A drone's V-tail is made in two halves that meet at x 0 and grip a carbon boom. This is the right half. x runs right, y forward, z up; mm.

- Boom: 15 across, axis x 0, z 40, end at y −337; a servo lead comes out of it.
- Left half: M3 threads at y −303 and −330, z 25, and at y −318, z 40 (through the boom); a 1 mm wall with an edge at y −381.
- Panel: rises 26° from z 41; symmetric section, chord 140 at the root, 72 at 180 along it.
- Ruddervator: hinge from y −396, swept back 5.2°, 1.5 mm pin, ±25°; bearings at 46–66, 107–129 and from 174 along it.
- Servo 23.5 × 17 × 8, shaft 36 along the hinge and 40 ahead of it, reached from below. Its cover, 31 × 27.6, lies flush on two 2.2 mm tapping screws: one 23.2 outboard and 6 ahead of the shaft, one 1.5 inboard and 10 ahead.
- 3 mm carbon rod, 26 ahead of the hinge, to 169 along it.
- Air load 7 N, 85 out.
- A rotor sweeps above z 85 back to y −311.
- 12 a year.

The air load bends the root with 7 N × 85 mm = 0.6 N m. The 3 mm rod would see about 225 MPa if it took that alone, but it ends at the parting face and can't pass bending on, so at the root the skins carry it. Over the socket's 50 mm alone, 0.72 mm thick and about 11 mm apart, they see 600 / (11 × 0.72 × 50) = 1.5 MPa, which is little for PA12. So the panel is a light shell: 0.72 mm skin and shallow ribs, with the rod in a channel on a web between the skins.

At the parting face an upward load opens the bottom. Two screws on a keel 15 mm below the boom's axis hold it with about 40 N between them. A third screw, through the boom, draws shut a 0.5 mm slit above it, so the 50 mm socket grips. A clip closes the joint behind the boom, where no screw reaches.

Socket, servo pocket, hinge knuckles and skin are one print in PA12 powder. It is printed with the parting face down and level, which keeps that face flat; the powder bed carries the clip, which juts 4 mm below it. Afterwards the loose powder is blown out through the root's windows and the servo bay.

A passage behind the boom's end takes the servo's lead to the bay. Between the knuckles the shell ends in a cove for the ruddervator's nose.

The model, in CadQuery:

```python
"""Tail right."""

import math
import cadquery as cq

SKIN = 0.72
RIB = 0.72  # triangular grid inside every skin: its width
GRID_PITCH = 30
GRID_DEPTH = 1.4
EDGE = 0.9  # trailing edge
TAIL = [(-8, -285, -428, 15.4), (180, -370, -442, 8.2)]
TAIL_TIP = [TAIL[-1], (190, -374.7, -442.8, 7.7), (199.5, -380.5, -443.5, 7.1), (207.5, -388.5, -444.1, 6.3), (213.5, -398.5, -444.5, 5.2),
            (217.5, -411, -444.8, 3.7), (220, -425, -445, 1.8)]
PLAY = 0.3
END_RIB = 1
BOND_WEB = 1
CHANNEL_MOUTH = 0.85  # the open side of a rod's channel, in rod diameters
CLIP_WIDE, CLIP_THICK, BARB, CLIP_PLAY = 5, 0.9, 0.7, 0.2
HINGE_GAP = 0.5
HINGE_LIP = 2.2
PIN_HOLE = 1.8
KNUCKLE_LAND = 5
RUDDER = (24, 230)
RUDDER_KNUCKLES = [(46, 66), (107, 129), (174, 230)]
RUDDER_PIN = (1, 203)
DIHEDRAL, TAIL_Z, TAIL_HINGE_Y, TAIL_SWEEP = 26, 41, -396, 5.2
TAIL_SPAR_Y, TAIL_SPAR_D, TAIL_SPAR = 26, 3, (-1, 169)  # ahead of the hinge and along it
RUDDER_LINK_X = 36
ROD_LENGTH = 40
SERVO_BACK, SERVO_FRONT, SERVO_THICK, SERVO_TALL, SERVO_SHOULDER = 5.5, 18, 8, 17, 3
COVER_SCREWS = [(23.2, 6), (-1.5, 10)]
BOOM_Z = 40
BOOM_D = 15
BOOM = (-337, 40)
CROSS_SCREW_Y, CROSS_SCREW_X, CROSS_INSERT_X, HUB_SLIT = -318, 9, -11.6, 0.5
HUB_FRONT, HUB_MOUTH, HUB_R, HUB_TIP = -287, 8.8, 11.2, -378
HUB_WALL = 1.2  # where the boom's socket lies inside a tail panel
TAIL_CLIP_Y = -381
KEEL_SCREW_YS, KEEL_SCREW_Z, KEEL_HALF = (-303, -330), 25, 4.2
TAIL_PANEL = cq.Location((0, 0, TAIL_Z), (0, 1, 0), -DIHEDRAL)
TAIL_HINGE = TAIL_PANEL * cq.Location((0, TAIL_HINGE_Y, 0), (0, 0, 1), -TAIL_SWEEP)
TAIL_BAY = TAIL_HINGE * cq.Location((RUDDER_LINK_X, ROD_LENGTH, 0))


def block(x0, x1, y0=-600, y1=600, z0=-100, z1=250):
    return cq.Solid.makeBox(abs(x1 - x0), abs(y1 - y0), abs(z1 - z0), cq.Vector(min(x0, x1), min(y0, y1), min(z0, z1)))


def rod(d, a, b, d_end=None):
    """A cylinder, or a cone, from the point a to the point b."""
    a = cq.Vector(*a)
    way = cq.Vector(*b) - a
    if d_end and abs(d_end - d) > 0.01:
        return cq.Solid.makeCone(d / 2, d_end / 2, way.Length, a, way)
    return cq.Solid.makeCylinder(d / 2, way.Length, a, way)


def along_x(d, x0, x1, y=0, z=0, d_end=None):
    return rod(d, (x0, y, z), (x1, y, z), d_end)


def along_y(d, y0, y1, x=0, z=0):
    return rod(d, (x, y0, z), (x, y1, z))


def along_z(d, z0, z1, x=0, y=0):
    return rod(d, (x, y, z0), (x, y, z1))


def placed(frame, shapes):
    return [shape.moved(frame) for shape in shapes]


OUTER, INNER, CORE = range(3)  # outside of the skin, inside of the skin, crest of the ribs
STEPS = 6
INNER_STEPS = 8


def half_depth(thick, f):
    """Half the thickness of a NACA four-digit section at the fraction f of its chord."""
    return 5 * thick * (0.2969 * math.sqrt(f) - 0.126 * f - 0.3516 * f**2 + 0.2843 * f**3 - 0.1036 * f**4) + EDGE / 2 * f


def row_at(rows, x):
    a, b = next((pair for pair in zip(rows, rows[1:]) if x <= pair[1][0]), rows[-2:])
    return [u + (v - u) * (x - a[0]) / (b[0] - a[0]) for u, v in zip(a, b)]


def depth_at(rows, x, y):
    _, le, te, thick = row_at(rows, x)
    return half_depth(thick, (le - y) / (le - te))


def last_fraction(thick, least):
    """The part of a section's chord behind which less than least is left to each side."""
    return max(k / 1000 for k in range(300, 1001) if half_depth(thick, k / 1000) >= least)


def foil(row, sunk=0, least=0):
    """Points of a wing section, from the lower trailing edge round the nose. It is thinner by sunk, and ends where less than least is left."""
    x, le, te, thick = row
    end = last_fraction(thick, least)
    points = []
    for k in range(-STEPS, STEPS + 1):
        f = end * (k / STEPS) ** 2
        y = le - (le - te) * f - 1.5 * sunk * max(1 - f / 0.3, 0) ** 2
        points.append(cq.Vector(x, y, math.copysign(half_depth(thick, f) * (1 - sunk / half_depth(thick, max(f, 0.3))), k)))
    return points


def spline(points):
    return cq.Edge.makeSpline(points, parameters=[float(k) for k in range(len(points))])


def on_skin_curve(row, least):
    """Points of a wing section's outer curve itself, so that the wall under it comes out even."""
    curve, end = spline(foil(row)), math.sqrt(last_fraction(row[3], least))
    return [curve.positionAt(STEPS * (1 + end * k / INNER_STEPS), mode="parameter") for k in range(-INNER_STEPS, INNER_STEPS + 1)]


def moved_in(rings, depth, nose=0):
    """The points of a loft's sections, moved square to its surface; the one on a leading edge goes further by nose."""
    step = lambda items, i: (items[max(i - 1, 0)], items[min(i + 1, len(items) - 1)])
    out = []
    for j, ring in enumerate(rings):
        before, after = step(rings, j)
        out.append([p - (step(ring, k)[1] - step(ring, k)[0]).cross(after[k] - before[k]).normalized() * (depth + nose * (k == INNER_STEPS))
                    for k, p in enumerate(ring)])
    return out


def in_section(outside, inside):
    """The point in the plane of its own section that lies as deep under the surface as inside does."""
    shift = inside - outside
    flat = cq.Vector(0, shift.y, shift.z)
    return outside + flat * (shift.Length / flat.Length) ** 2


def lofted(rings):
    wires = [cq.Wire.assembleEdges([spline(r), cq.Edge.makeLine(r[-1], r[0])]) for r in rings]
    return cq.Solid.makeLoft(wires, len(wires) == 2)


def wing_sections(rows, layer):
    if layer == OUTER:
        return [foil(r) for r in rows]
    if layer == CORE:
        return [foil(r, GRID_DEPTH, GRID_DEPTH + 0.3) for r in rows]
    outside = [on_skin_curve(r, SKIN + 0.3) for r in rows]
    return [list(map(in_section, outside[j], ring)) for j, ring in enumerate(moved_in(outside, SKIN, 0.15))]


def tail_form(layer):
    """A straight panel and its round tip."""
    rings = wing_sections([TAIL[0], *TAIL_TIP[: (None, 4, 3)[layer]]], layer)
    return lofted(rings[:2]).fuse(lofted(rings[1:]), glue=True).moved(TAIL_PANEL)


def rib_grid(x0, x1, y0, y1, first):
    """Walls on a triangular grid, standing between x0 and x1 and from y0 to y1; first is the y of one of its lines."""
    side, radius = 2 * GRID_PITCH / math.sqrt(3), 2 * GRID_PITCH / 3 - RIB
    rows = range(math.floor((y0 - first) / GRID_PITCH), math.ceil((y1 - first) / GRID_PITCH))
    columns = range(math.floor(2 * x0 / side), math.ceil(2 * x1 / side) + 1)
    cell = cq.Workplane("XY").polygon(3, 2 * radius).extrude(150).val()
    cells = [cell.moved(cq.Location((i * side / 2, first + GRID_PITCH * (j + (1 if (i + j) % 2 else 2) / 3), 0),
                                    (0, 0, 1), 90 if (i + j) % 2 else -90))
             for i in columns for j in rows]
    return block(x0, x1, y0, y1, 0, 150).cut(*cells)


def ribbed_room(inner, core, walls, solid):
    """The air inside a skin. The core cuts the walls down to shallow ribs; solid is what else stands inside."""
    ribs = walls[0].fuse(*walls[1:]).clean().cut(core).clean()
    room = inner.cut(ribs, *solid).clean()
    return max(room.Solids(), key=lambda s: s.Volume())  # closed crumbs between the ribs print solid


def clip(x, y, z, length):
    """A snap arm that comes along -x from its root, length behind the edge at x, y, z, and hooks BARB past that edge toward +y."""
    outline = [(-length - 1, 1), (-length, 1), (-length, -0.1), (CLIP_PLAY, -0.1), (CLIP_PLAY, BARB),
               (0.9, BARB), (3, -0.2), (3, -0.1 - CLIP_THICK), (-length - 1, -0.1 - CLIP_THICK)]
    return (
        cq.Workplane("XY", origin=(x, y, z - CLIP_WIDE / 2))
        .polyline([(-a, b) for a, b in outline])
        .close()
        .extrude(CLIP_WIDE)
    )


def channel(d, x0, x1, y, z=0, shut=(0, 0)):
    """Guides a carbon rod and keeps it from buckling. It is open aft but for shut at each end, so that the powder comes out."""
    mouth = CHANNEL_MOUTH * d / 2
    return along_x(d + PLAY + 2 * RIB, x0, x1, y, z).cut(block(x0 + shut[0], x1 - shut[1], y - d - 1, y - RIB, z - mouth, z + mouth))


def tail_hinge_radius(x):
    x = min(x, TAIL[1][0])
    return depth_at(TAIL, x, TAIL_HINGE_Y - x * math.tan(math.radians(TAIL_SWEEP)))


def barrel(radius, a, b, less=0):
    return along_x(2 * (radius(a) - less), a, b, d_end=2 * (radius(b) - less))


def between(span, knuckles):
    ends = [span[0], *(x for knuckle in knuckles for x in knuckle), span[1]]
    return [(a, b) for a, b in zip(ends[::2], ends[1::2]) if b > a]


def hinge_cut(span, knuckles, radius):
    """What a fixed surface gives up for its flap: all behind the hinge but the knuckles, and a cove between them."""
    p = block(*span, -60, 0, -15, 15).cut(*(barrel(radius, a, b, HINGE_GAP) for a, b in knuckles)).clean()
    for a, b in between(span, knuckles):
        p = p.fuse(block(a, b, -1, HINGE_LIP, -15, 15), barrel(radius, a, b)).clean()
    return p


def hinge_bar(x0, x1, span, knuckles, radius):
    """Closes a fixed surface toward its flap: it carries the knuckles, and follows each cove with one wall."""
    return [block(x0, x1, -60, HINGE_LIP + RIB, -15, 15), *(barrel(radius, a - RIB, b + RIB, -RIB - 0.03) for a, b in between(span, knuckles))]


def knuckle_slots(spans):
    """Powder falls out of the pin's hole through these, underneath."""
    return [block(a + KNUCKLE_LAND, b - KNUCKLE_LAND, -0.7, 0.7, -15, 0) for a, b in spans]


def bay_walls(top):
    """Ledge, pocket walls and screw bosses round a servo that lies flat, its shaft inboard."""
    return [block(-6, 27.2, -9, 21, -12, -3.1), block(-3.9, SERVO_SHOULDER + SERVO_TALL + 1, -7.4, SERVO_FRONT + 1, -5, top),
            *(along_z(5.4, -5, top, x, y) for x, y in COVER_SCREWS)]


def cover_zone():
    return block(-5, 26.4, -8, 20, -14, -SERVO_THICK / 2)


def bay_cuts():
    """Seats of cover, servo and arm, and a way inboard that is wide enough for the lead's plug."""
    face, high = SERVO_SHOULDER, SERVO_THICK / 2 + 0.1
    return [cover_zone(), block(face - 0.1, face + SERVO_TALL + 0.1, -SERVO_BACK - 0.1, SERVO_FRONT + 0.1, -6, high), block(-3, face, -6.5, 6.5, -6, high),
            block(-7, face + 15, SERVO_FRONT - 4.5, SERVO_FRONT + 5, -3.1, high), *(along_z(1.7, -6, 2.6, x, y) for x, y in COVER_SCREWS)]


def tail_hub():
    # The long arc to the tip leaves the cylinder without a kink
    wide, long = HUB_R - 2, CROSS_SCREW_Y - 6 - HUB_TIP
    bow = (wide**2 + long**2) / (2 * wide)
    half = math.asin(long / bow) / 2
    return (
        cq.Workplane("XY", origin=(0, 0, BOOM_Z))
        .moveTo(HUB_R, CROSS_SCREW_Y - 6)
        .lineTo(HUB_R, HUB_FRONT - 22)
        .tangentArcPoint((HUB_MOUTH, HUB_FRONT), relative=False)
        .lineTo(0, HUB_FRONT)
        .lineTo(0, HUB_TIP)
        .lineTo(2, HUB_TIP)
        .threePointArc((HUB_R - bow * (1 - math.cos(half)), CROSS_SCREW_Y - 6 - bow * math.sin(half)), (HUB_R, CROSS_SCREW_Y - 6))
        .close()
        .revolve(360, (0, 0, 0), (0, 1, 0))
        .val()
    )


def tail_half():
    """A panel with its half of the boom socket. The halves are screwed together at the keel; a screw through the boom draws the slit on top shut."""
    # Parted on the centre line, because the whole tail is wider than the powder bed
    walls = [rib_grid(8, 188, TAIL_SPAR_Y - GRID_PITCH - RIB / 2, 112, TAIL_SPAR_Y).moved(TAIL_HINGE), block(-10, END_RIB)]
    solid = [along_y(BOOM_D + 2 * HUB_WALL, BOOM[0] - 2, HUB_FRONT, 0, BOOM_Z), *placed(TAIL_BAY, bay_walls(10)),
             *placed(TAIL_HINGE, [*hinge_bar(RUDDER[0] - RIB, 240, RUDDER, RUDDER_KNUCKLES, tail_hinge_radius),
                                  along_x(PIN_HOLE + 2 * RIB, -10, RUDDER[0]), block(-10, 4, -BOND_WEB / 2, BOND_WEB / 2, -15, 15)]),  # and the pin's seat
             block(-10, END_RIB, TAIL_CLIP_Y, TAIL_CLIP_Y + 13), block(6, 7.5, TAIL_CLIP_Y - 1.5, TAIL_CLIP_Y + 5),  # catch and root of the clip
             along_x(8.2, BOOM_D / 2, 25, CROSS_SCREW_Y, BOOM_Z),
             *placed(TAIL_HINGE, [block(-20, TAIL_SPAR[1] + 1.3, TAIL_SPAR_Y - RIB / 2, TAIL_SPAR_Y + RIB / 2, -15, 15),
                                  channel(TAIL_SPAR_D, -20, TAIL_SPAR[1] + 1.3, TAIL_SPAR_Y, shut=(30, 1))])]
    keel = (
        cq.Workplane("YZ", origin=(-1, 0, 0))
        .pushPoints([(y, KEEL_SCREW_Z + 4) for y in KEEL_SCREW_YS])
        .rect(10, 16)
        .extrude(KEEL_HALF + 1)
        .edges("|X")
        .fillet(4)
    )
    p = tail_form(OUTER).fuse(tail_hub(), *keel.val().Solids()).clean()
    p = p.cut(hinge_cut(RUDDER, RUDDER_KNUCKLES, tail_hinge_radius).moved(TAIL_HINGE)).clean()
    p = p.cut(block(-100, 0)).clean()
    p = p.cut(
        along_y(BOOM_D, BOOM[0], HUB_FRONT + 1, 0, BOOM_Z), along_y(11, BOOM[0] - 13, BOOM[0] + 1, 0, BOOM_Z),
        block(-1, HUB_SLIT / 2, BOOM[0] - 2, HUB_FRONT + 1, BOOM_Z),
        along_x(6.2, -CROSS_INSERT_X, 28, CROSS_SCREW_Y, BOOM_Z), *placed(TAIL_BAY, bay_cuts()),
        *placed(TAIL_HINGE, [along_x(PIN_HOLE, -10, RUDDER_PIN[1] + PLAY), along_x(TAIL_SPAR_D + PLAY, -20, TAIL_SPAR[1] + PLAY, TAIL_SPAR_Y)]),
    ).clean()
    p = p.cut(*placed(TAIL_HINGE, knuckle_slots([(a, min(b, RUDDER_PIN[1])) for a, b in RUDDER_KNUCKLES]))).clean()
    return p.cut(ribbed_room(tail_form(INNER), tail_form(CORE), walls, solid)).clean()


p = tail_half()
p = p.cut(*(along_x(3.4, -1, KEEL_HALF + 1, y, KEEL_SCREW_Z) for y in KEEL_SCREW_YS)).clean()
p = p.cut(along_x(3.4, 0, 14, CROSS_SCREW_Y, BOOM_Z), along_x(6.2, CROSS_SCREW_X, 14, CROSS_SCREW_Y, BOOM_Z)).clean()

result = cq.Workplane(obj=p).union(clip(-END_RIB, TAIL_CLIP_Y, TAIL_Z + 1.5, 7))
```
